- Shields the shoulder motor of a welding robot from spatter, dust and knocks.
- Datum: the motor's axis and the machined face that both motor and cover stand on. Angles run from the robot's front, with 90° up.
- The motor has a 130 mm square flange and is 190 mm long. Its two sockets face 180°, stand 72 mm from the axis, and lie 136 and 172 mm from the face. Their plugs go on and off with the cover in place.
- The face has M6 threads at 93 mm radius, at −18°, 18° and 90°.
- Another motor stands at 180°: its flat side is 82.6 mm from the axis, from 28 to 118 mm off the face.
- No working load. 1,500 needed yearly.

This is a deep box that takes knocks, so I cast it in A356 in sand, mouth up round a single core. The wall is 4.5 mm, with 1.2° of draft and an 18 mm radius round the closed end.

At the rim it is 160 mm square, which leaves about 3 mm to the neighbouring motor. Inside, it clears the flange by 10 mm a side. It is 202 mm deep, so 7.5 mm remain behind the motor.

Three ears carry the M6 screws, two at the front and one on top. At 180° the other motor, 28 mm off the face, would leave no room to drive a screw.

A milled window, 84 × 66 mm, opens that side from 120 to 186 mm off the face. It takes in both sockets and begins just past the neighbour. Only the rim, the screw holes and this window are machined.

The part in FreeCAD (millimetres):

```python
"""J2 motor cover. Z is the motor's axis, X points to the robot's front and Y up. The face that the cover stands on is at z = -26, and its closed end at z = -228."""

import math
import FreeCAD as App
import Part
from FreeCAD import Vector


def polar(radius, angle, centre=(0, 0)):
    return centre[0] + radius * math.cos(math.radians(angle)), centre[1] + radius * math.sin(math.radians(angle))


SAND_DRAFT = 1.5
J2_MOTOR_FACE = -26
J2_COVER_BOLT_SEAT = J2_MOTOR_FACE - 8
J2_COVER_BOLT_ANGLES = (-18, 18, 90)
J2_COVER_BOLT_SPOTS = tuple(polar(93, a) for a in J2_COVER_BOLT_ANGLES)
J2_COVER_BOLT_CLEARANCE = 6.6  # M6
J2_COVER_SIDE, J2_COVER_DEPTH, J2_COVER_WALL = 160, 202, 4.5


def wire_of(outline, level, inset=0):
    """A rectangle of four (u, v, corner radius), counterclockwise from the low corner, drawn at a level and moved inward by inset."""
    inward = ((1, 1), (-1, 1), (-1, -1), (1, -1))
    arcs = []
    for i, (u, v, radius) in enumerate(outline):
        r = max(radius - inset, 0)
        centre = (u + inward[i][0] * (inset + r), v + inward[i][1] * (inset + r))
        start = 180 + 90 * i
        arcs.append((r, [Vector(*polar(r, start + a, centre), level) for a in (0, 45, 90)]))
    edges = []
    for i, (r, points) in enumerate(arcs):
        if r > 0:
            edges.append(Part.Arc(*points).toShape())
        following = arcs[(i + 1) % len(arcs)][1]
        edges.append(Part.LineSegment(points[2], following[0]).toShape())
    return Part.Wire(edges)


def drafted(outline, parting, end, draft=SAND_DRAFT, edge=0):
    """A cast block, widest at the parting level, that leans in toward the end level, where its edge is rounded."""
    inset = abs(end - parting) * math.tan(math.radians(draft))
    block = Part.makeLoft([wire_of(outline, parting), wire_of(outline, end, inset)], True, True)
    if edge:
        rounded = [e for e in block.Edges if all(abs(v.Z - end) < 1e-4 for v in e.Vertexes)]
        block = block.makeFillet(edge, rounded)
    return block


def j2_cover_outline(inset=0):
    half = J2_COVER_SIDE / 2 - inset
    return (-half, -half, 22 - inset), (half, -half, 40 - inset), (half, half, 40 - inset), (-half, half, 30 - inset)


rim = J2_MOTOR_FACE + 2

# skin
body = drafted(j2_cover_outline(), rim, J2_MOTOR_FACE - J2_COVER_DEPTH, draft=1.2, edge=18)
lug = drafted(((76, -9, 0), (102, -9, 8), (102, 9, 8), (76, 9, 0)), rim, J2_COVER_BOLT_SEAT)
lugs = [lug.rotated(Vector(0, 0, 0), Vector(0, 0, 1), a) for a in J2_COVER_BOLT_ANGLES]
skin = body.multiFuse(lugs).removeSplitter()

# room
room = drafted(j2_cover_outline(J2_COVER_WALL), rim, J2_MOTOR_FACE - J2_COVER_DEPTH + J2_COVER_WALL, draft=1.2, edge=18 - J2_COVER_WALL)
casting = skin.cut(room)

# rim
casting = casting.cut(Part.makeBox(400, 400, 2, Vector(-200, -200, J2_MOTOR_FACE)))

# screw holes
for u, v in J2_COVER_BOLT_SPOTS:
    hole = Part.makeCylinder(J2_COVER_BOLT_CLEARANCE / 2, J2_MOTOR_FACE - J2_COVER_BOLT_SEAT, Vector(u, v, J2_COVER_BOLT_SEAT))
    casting = casting.cut(hole)

# plug window
window = Part.makeBox(13, 84, 66, Vector(-J2_COVER_SIDE / 2, -42, -212))
window = window.makeFillet(11, [e for e in window.Edges if abs(e.Vertexes[0].X - e.Vertexes[-1].X) > 1])
casting = casting.cut(window)

result = casting.removeSplitter()
Part.show(result)
```
